- 1,500 a year. Top of a foamed refrigerator cabinet, 787 mm wide and 942 mm deep. It carries the cooling machinery, including a 7.6 kg compressor.
- Datum: x from the middle, y from the front face.
- The side sheets lap its edges and turn in 38 mm at the front.
- The door seal's magnet strip lies 30.5 to 39.5 mm below the top. A plastic frame starts at 38 mm.
- A foam plug, 465 x 345 mm, passes at (0, 715), and a 16 mm sleeve at (-270, 150).
- Door bracket: two M6 screws at x = 320 and 350, y = 35, or mirrored, into plates below.
- M4 screws from above, with no access below: x ±373, y 99.5, 469.5, 839.5; ±311, 565, 865; ±142, 40, 420; -336, 300, 440; -197.5, 120, 180; (±100, 923); (±15, 12); (185, 165); (300, 285); (338, 490).

The M4 screws go in from above after foaming, so the sheet needs threads that cannot be reached from below. An M4 thread has a pitch of 0.7 mm, and 0.8 mm sheet would hold about one turn. I therefore cut 25 holes of 6 mm for blind rivet nuts.

The panel is a shallow tray of 0.8 mm DC01, laser-cut, folded and powder-coated white. Its side and rear flanges are 20 mm deep. The sides lie inside the cabinet's side sheets for spot welding, which comes before the powder coating because the powder would insulate the joint. The front flange is 38 mm deep, down to the plastic frame, and gives the magnet strip 7.5 of its 9 mm. It is 711 mm long, so it ends where the side sheets' flanges begin.

The opening for the foam plug is 470 x 350 mm, which leaves 2.5 mm all round. Behind it 52 mm of sheet remains. The 6.6 mm holes for the door bracket are on both sides, so the door can change hands without drilling here.

The model, in CadQuery:

```python
"""Roof panel."""

import cadquery as cq

WIDTH = 787
DEPTH = 1017
DOOR_T, DOOR_GAP = 60, 12
FRONT = -DOOR_T - DOOR_GAP
BACK = DEPTH + FRONT - 2  # display and lock stand proud
SKIN = 0.8
RIM = 38
LAP = 20
RIVET_NUT = 6
PORT_AT = (-270, 150)
PORT_D = 12
WALL = 2
UPPER_AT = (335, 35)
UPPER_PITCH = 30
CATCH_SCREWS = [(-15, 12), (15, 12)]
CHEEK_L = BACK - 4  # the screw heads behind them stay inside the depth
CHEEK_X = 373
CHEEK_PITCH = 370
BRACE_SCREWS = [(x, CHEEK_L - 16) for x in (-100, 100)]
DECK_Y = 715
DECK_PLUG = (470, 350)
STRAP_SCREWS = (622, 300)
FOOT_HOLE = (18, 52)
FRAME_Y, FRAME_SCREWS = 230, (284, 380)
TRAY, TRAY_AT = (160, 250, 28), (-242, 370)
DRIER_AT = (-165, 95)
DRIER_D = 25
STAY_Y = 150
CLIP_T = 2
STAY_X = DRIER_AT[0] - DRIER_D / 2 - CLIP_T
BOX_AT = (255, 215)
BOX_SCREWS = [(-70, -50), (45, 70)]
CORD_CLIP = (338, 490)
UP = (True, True, False)
SIDES = (-1, 1)


def grid(dx, dy, x=0, y=0):
    return [(x + i * dx / 2, y + j * dy / 2) for i in SIDES for j in SIDES]


def channel(width, height, t, length):
    """Bent sheet along Y, open at the top. The inside radii are one thickness."""
    outer = cq.Workplane("XY").box(width, length, height, centered=UP).edges("|Y and <Z").fillet(2 * t)
    inner = (
        cq.Workplane("XY", origin=(0, 0, t))
        .box(width - 2 * t, length, height - t, centered=UP)
        .edges("|Y and <Z")
        .fillet(t)
    )
    return outer.cut(inner)


def pan(width, depth, t, side_h, end_h, end_l):
    """Sheet on z = 0 with four flanges folded up and relieved corners."""
    sides = channel(width, side_h, t, depth - 4 * t)
    ends = channel(depth, end_h, t, end_l).rotate((0, 0, 0), (0, 0, 1), 90)
    return sides.union(ends)


def end_panel():
    sheet = pan(WIDTH - 2 * SKIN, BACK - SKIN, SKIN, LAP, LAP, WIDTH - 2 * RIM)
    lip = cq.Workplane("XY", origin=(0, SKIN / 2, LAP)).box(WIDTH - 2 * RIM, SKIN, RIM - LAP, centered=UP)
    return sheet.translate((0, (BACK - SKIN) / 2, 0)).union(lip)


CHEEK_SCREWS = [(side * CHEEK_X, CHEEK_L / 2 + k * CHEEK_PITCH) for side in SIDES for k in (-1, 0, 1)]
TRAY_SCREWS = [(TRAY_AT[0] - TRAY[0] / 2 - 14, TRAY_AT[1] + side * 70) for side in SIDES]
STAY_SCREWS = [(STAY_X - FOOT_HOLE[0], STAY_Y + side * 30) for side in SIDES]
UPPER_SCREWS = [(UPPER_AT[0] + side * UPPER_PITCH / 2, UPPER_AT[1]) for side in SIDES]
ON_ROOF = {"cheeks": CHEEK_SCREWS, "tray": TRAY_SCREWS, "catch": CATCH_SCREWS, "cord": [CORD_CLIP],
           "deck": grid(*STRAP_SCREWS, y=DECK_Y), "frame": grid(*FRAME_SCREWS, y=FRAME_Y),
           "box": [(BOX_AT[0] + x, BOX_AT[1] + y) for x, y in BOX_SCREWS],
           "stay": STAY_SCREWS, "brace": BRACE_SCREWS}
ROOF_NUTS = [at for points in ON_ROOF.values() for at in points]

result = (
    end_panel()
    .rotate((0, 0, 0), (0, 1, 0), 180)
    .copyWorkplane(cq.Workplane("XY"))
    .moveTo(0, DECK_Y)
    .rect(*DECK_PLUG)
    .cutBlind(-SKIN)
    .pushPoints([PORT_AT])
    .hole(PORT_D + 2 * WALL, SKIN)
    .pushPoints([(side * x, y) for x, y in UPPER_SCREWS for side in SIDES])
    .hole(6.6, SKIN)
    .pushPoints(ROOF_NUTS)
    .hole(RIVET_NUT, SKIN)
)
```
